- An underwater grab has two rows of jaws on parallel hinges. This upright plate carries one end of both hinges and ties them together.
- Datum: midway between the hinge axes, at their height.
- Hinge sleeves: 116 mm outside diameter, at ±275 mm, passing through the plate.
- Deck plate: underside 327 mm above datum.
- Side skirts: inner faces at ±355 mm, from 100 mm above datum up to the deck.
- Two lifting pads, 80 mm wide and 19 mm deep, meet the plate right under the deck at ±290 mm, with 10 kN each.
- Each sleeve loads the plate with up to 100 kN, of which up to 83 kN pulls outward, opposite at the two hinges.
- A jaw swings past 25 mm from the plate's mid-plane.
- Seawater; 12 a year.

The two hinges pull apart with 83 kN, so one unbroken plate from sleeve to sleeve is the shortest path. I laser-cut it from 15.9 mm S355.

Above the hinges it is 710 mm wide and 317 mm deep. The pull acts 169 mm below the middle of that section. Tension gives 16 MPa and bending 53 MPa, about 69 MPa together, without counting the deck.

Round each sleeve the plate ends in a boss of 80 mm radius. That leaves 21.9 mm beside the 116.2 mm hole. If the two sides alone carried 100 kN, they would see 100,000 / (2 x 21.9 x 15.9) = 144 MPa. The 0.2 mm of play lets the sleeve slide in for welding.

Between the bosses the lower edge runs straight, 10 mm above the hinge line, with 9 mm radii where it meets them.

CAD program (OpenSCAD, mm):

```openscad
// Base web, drawn lying flat: the origin lies midway between the hinge axes, y is up, and the thickness runs from z = 0.

$fn = 192;

T8 = 7.94;
T16 = 15.88;
SLIP = 0.2;  // play of a tube or bar in the cut hole that it is welded into
DECK_Z = 1490;
DECK_T = T8;
UNDER_DECK = DECK_Z - DECK_T;
HINGE_X = 275;
HINGE_Z = 1155;
BOSS_R = 80;
ARCH_Z = 1165;
BASE_X = HINGE_X + BOSS_R;
SLEEVE_D = 116;

top = UNDER_DECK - HINGE_Z;
arch = ARCH_Z - HINGE_Z;
arch_r = 9;
eps = 0.01;

module outline() {
    translate([-BASE_X, arch])
        square([2 * BASE_X, top - arch]);
    for (x = [-HINGE_X, HINGE_X])
        translate([x, 0]) {
            circle(BOSS_R);
            translate([-BOSS_R, 0])
                square([2 * BOSS_R, arch + eps]);
        }
}

module web() {
    linear_extrude(T16)
        difference() {
            // round the inner corners where the arch meets the bosses
            offset(r = -arch_r) offset(delta = arch_r)
                outline();
            for (x = [-HINGE_X, HINGE_X])
                translate([x, 0])
                    circle((SLEEVE_D + SLIP) / 2);
        }
}

web();
```
